Lower edge of a round robot vacuum's sprung bumper. It meets walls first and keeps the bumper from lifting off. Datum: robot centre on the floor, nose at −y.
- Bumper above: outside radius 165, lower edge z 27. Its recess for this part ends at y −4, leaning 4°. Six bosses end at z 52, for 2.9 screws from below, at (±155.5,−22), (±125.5,−94.5), (±59,−145.5).
- The chassis floor, z 19.5 to 21.5, lies between this part and the bumper. Its slots at (±59,−145.5) are 9 wide and guide the bumper. The others allow 2 mm sideways.
- Inside radius 149.5 the chassis slopes down from its floor, to z 12 at radius 138. This part must clear the slope at full travel; only in line with the slots at (±59,−145.5) is the slope cut away, 10.6 wide, down to z 17.
- Travel 4 mm back; the end pair of slots are the stops.
- Two switch levers above the chassis floor, at (±155.5,−16), z 22.6 to 26.2, must be pressed as the bumper travels.
- Downward sensors at (±147.5,−35.5), 8 × 15 mm, need a clear view.
- The underside stays at z 17 or above.
- Blow: 3.3 kg at 0.3 m/s.
- 60,000 a year.

The strip is a half ring of 166.3 mm radius, 1.3 proud of the bumper, so a flat wall strikes it first. The blow then enters level with the chassis floor, where the stops are, and hardly bends anything.

Flanges 2.3 mm thick pass under the chassis with 0.2 of play. The bumper is screwed on above, so the flanges keep it from lifting. The flanges stop short of the side sensors, which would otherwise look at plastic.

Six hollow towers rise through the chassis slots to the bumper's bosses. The screws go up inside them and bear under a 2 mm top, so their heads are out of reach of the floor. The towers are 8.6 mm across at the foot, which leaves 0.2 a side in the two guiding slots.

ABS is tough enough for a blow of 0.15 J. The underside is flat at z 17, so the mould parts there, and the ends lean 4° to match the bumper.

The part in build123d (millimetres):

```python
"""Bumper strip."""

from math import radians, tan
from build123d import *

WALL = 2
DRAFT = 0.6
LEAN = tan(radians(DRAFT))
RIB_COVE = WALL / 4
SHUT_OFF = 4  # degrees that the strip's ends lean, to match the bumper's recess
CLEAR = 3.2
SKIRT_Z = 17
STRIP_R, STRIP_TOP, STRIP_END = 166.3, 27, -4
PLATE_Z = 19.5
STRIP_TOWERS = [(-155.5, -22), (-125.5, -94.5), (-59, -145.5), (59, -145.5), (125.5, -94.5), (155.5, -22)]
STRIP_TOWER_TOP = 52
STRIP_FOOT_R = 5
PLAN = Plane.XY
FRONT = Plane.XZ


def disc(d, *spots):
    with BuildSketch() as s:
        with Locations(*(spots or [(0, 0)])):
            Circle(d / 2)
    return s.sketch


def plate(w, h, r=0, *spots):
    with BuildSketch() as s:
        with Locations(*(spots or [(0, 0)])):
            RectangleRounded(w, h, r) if r else Rectangle(w, h)
    return s.sketch


def span(x0, x1, y0, y1, r=0):
    return plate(abs(x1 - x0), abs(y1 - y0), r, ((x0 + x1) / 2, (y0 + y1) / 2))


def outline(*points, r=0, grow=0):
    """A closed outline. A point (x, y, "via") lies on an arc between its neighbours."""
    if sum(a[0] * b[1] - a[1] * b[0] for a, b in zip(points, points[1:] + points[:1])) < 0:
        points = points[::-1]
    with BuildSketch() as s:
        with BuildLine():
            for a, b, c in zip(points, points[1:] + points[:1], points[2:] + points[:2]):
                if len(b) == 3:
                    ThreePointArc(a, b[:2], c)
                elif len(a) == 2:
                    Line(a, b)
        make_face()
        if grow:
            offset(amount=grow, kind=Kind.INTERSECTION)
        if r:
            fillet(s.vertices(), r)
    return s.sketch


def pad(sketch, start, end, draft=DRAFT, on=PLAN, mode=Mode.ADD):
    """Extrudes a sketch from one height to another, narrowing by the draft as it goes."""
    way = on.z_dir * (1 if end > start else -1)
    faces = [on.offset(start).location * face for face in sketch.faces()]
    faces = [face if face.normal_at().dot(way) > 0 else -face for face in faces]
    return extrude(faces, amount=abs(end - start), taper=draft, mode=mode)


def pocket(sketch, start, end, draft=DRAFT, on=PLAN):
    pad(sketch, start, end, draft, on, Mode.SUBTRACT)


def corners(body, inside=True):
    """The edges at which a body's faces meet in an inside corner, or in an outside one."""
    normals, found = {}, ShapeList()
    for face in body.faces():
        for edge in face.edges():
            normal = face.normal_at(edge @ 0.5)
            other = normals.setdefault(edge, normal)
            if other.get_angle(normal) > 5 and (other.cross(normal).dot(edge % 0.5) > 0) == inside:
                found.append(edge)
    return found


def level(edges, z):
    """Those of the edges that lie at a height."""
    return ShapeList(edge for edge in edges if all(abs((edge @ t).Z - z) < 0.01 for t in (0, 0.5, 1)))


def holes(d, spots, start, end, on=PLAN):
    pocket(disc(d, *spots), start, end, 0, on)


def towers(spots, foot, top, bore=6.2, wall=1.6):
    """Hollow towers; the screw goes up inside and bears under the top."""
    wide = bore + 2 * LEAN * (top - foot)
    pad(disc(wide + 2 * wall, *spots), foot, top)
    pocket(disc(wide, *spots), foot, top - WALL)
    holes(CLEAR, spots, top - WALL, top)


def turned(*points, mode=Mode.ADD, at=(0, 0)):
    """Revolves a profile of (radius, height) about an upright axis."""
    return revolve(Pos(*at) * (FRONT.location * outline(*points)), Axis((*at, 0), (0, 0, 1)), mode=mode)


with BuildPart() as p:
    turned((162.8, SKIRT_Z), (STRIP_R, SKIRT_Z), (STRIP_R - 0.15, STRIP_TOP - 1.6), (165.8, STRIP_TOP - 0.7, "via"),
           (164.9, STRIP_TOP - 0.2), (163, STRIP_TOP - 0.2))
    pad(span(-200, 200, -200, STRIP_END - 0.2), SKIRT_Z, STRIP_TOP, SHUT_OFF, mode=Mode.INTERSECT)
    # flanges that pass under the chassis
    flange = (disc(327) - disc(308)) & (span(-133, 133, -200, -87) + span(-200, 200, -27, -8))
    pad(flange + disc(2 * STRIP_FOOT_R, *STRIP_TOWERS), SKIRT_Z, PLATE_Z - 0.2, 0)
    fillet(level(corners(p.part), PLATE_Z - 0.2), RIB_COVE)
    towers(STRIP_TOWERS, SKIRT_Z, STRIP_TOWER_TOP, bore=5.7, wall=1.1)

result = p.part
```
